A small crane's frame is a flat box, and this part closes one of its long sides. It stands between a floor and a deck, both 12 mm plate, 138 mm apart, and between two cross plates 840 mm apart. The crane's legs push deck and floor against each other lengthwise with up to about 80 kN on each side, and the push changes as the crane slews. Two upright lashing eyes, 12 mm thick and 90 mm high, sit on the outer face, 300 mm either side of mid-length and centred 58 mm above the floor. Each takes a 20 kN strap in any outward direction. No hose or lead needs to pass. It lives outdoors, and 400 are needed a year.

The gap fixes the outline at 840 × 138 mm, which leaves me the thickness and whether to open the plate. Nothing passes through, so I leave it whole. The lengthwise push is then slight: 80 kN over 840 × 10 mm is under 10 MPa.

The straps matter more. One that pulls outward bends the plate between floor and deck. At 10 mm the plate bears 2.8 times the bending of a 6 mm one, since strength goes with the square of thickness, and it still welds well to the 12 mm plates around it. I take S355, laser-cut with square edges. It needs no bend and no drilling, and is painted with the frame.

The part in CadQuery (millimetres):

```python
"""Side web, drawn lying flat about its middle: x runs along the frame, y runs up, and the floor is at y = -69."""

import cadquery as cq

FLOOR_Z, DECK_Z, FRAME_T, WEB_T = 610, 760, 12, 10
FLOOR_TOP = FLOOR_Z + FRAME_T
WEB_H = DECK_Z - FLOOR_TOP
TUB_Y = 420

length = 2 * TUB_Y

web = cq.Workplane("XY").rect(length, WEB_H).extrude(WEB_T)

result = web
```
